- Job: the emergency stop of a robotic lawn mower, struck with the palm from above.
- Datum: floor of a recess in the cover, on the axis of a push switch.
- Switch: its 6 mm barbed stem ends 18 mm above the floor. It opens after 2 mm and bottoms at 4.5 mm. Its thread reaches 7.5 mm up.
- Return spring: 26 mm outside, 23.4 mm inside, standing from the floor to 18 mm.
- Collar on the floor: 38.2 to 43 mm across, 8 mm high. It must take the blow after 4 mm of travel.
- Two 3 mm pins stand 24.8 mm from the axis.
- Load: 300 N, spread by a palm.
- Outdoors all year in sun and rain; must be seen at once.
- 4,000 a year.

The blow must go into the collar and never into the switch. So the button is a cap 43 mm across with a skirt that ends 4 mm above the collar, leaving the switch 0.5 mm in hand. At 300 N the skirt's foot, 2.2 mm wide, sees about 1 MPa.

It is injection moulded in red ASA, which keeps its colour in sunlight. The roof is 3 mm thick in the middle and 2 mm at the rim; a palm load of 300 N bends it to about 16 MPa. The top falls 1 mm toward the rim, so water runs off.

A middle boss has a 5.91 mm bore, which presses onto the 6 mm stem and its barbs. It ends 0.5 mm short of the switch's thread at full travel. A ring under the roof, 23 mm across and 2 mm deep, centres the spring. All of it draws straight out of a two-part mould.

CAD program (OpenSCAD, mm):

```openscad
// Stop button. A ring under its top centres the spring. The origin is the middle of its top, 21 mm above the recess floor at rest; z points up.

$fn = 180;

PRESS = 0.09;
STOP_D = 43;
STOP_SKIRT = 9;

function unit(v) = v / norm(v);

// The arc of radius r that rounds corner b between a and c.
function bend(a, b, c, r, steps = 24) =
    let (
        come = unit(b - a),
        go = unit(c - b),
        turn = atan2(cross(come, go), come * go),
        centre = b + unit(go - come) * r / cos(turn / 2),
        start = b - come * r * tan(abs(turn) / 2) - centre
    )
    [for (i = [0:steps])
        let (t = turn * i / steps)
        centre + [start.x * cos(t) - start.y * sin(t),
                  start.x * sin(t) + start.y * cos(t)]];

// A closed outline through corners [u, v] or [u, v, radius].
function outline(corners) =
    let (n = len(corners), spots = [for (c = corners) [c[0], c[1]]])
    [for (k = [0:n - 1])
        each len(corners[k]) == 3
            ? bend(spots[(k + n - 1) % n], spots[k], spots[(k + 1) % n], corners[k][2])
            : [spots[k]]];

// Half a section [radius, z] revolved about z.
module revolved(corners) {
    rotate_extrude()
        polygon(outline(corners));
}

r = STOP_D / 2;

revolved([
    [0, 0], [r - 0.3, -1, 3], [r, -STOP_SKIRT], [r - 2.2, -STOP_SKIRT], [r - 2.5, -3, 1],
    [11.5, -3], [11.3, -5], [10.3, -5], [10.1, -3],
    [5.2, -3], [5, -9], [3.3, -9], [3 - PRESS / 2, -8.5], [3 - PRESS / 2, -3], [0, -3]
]);
```
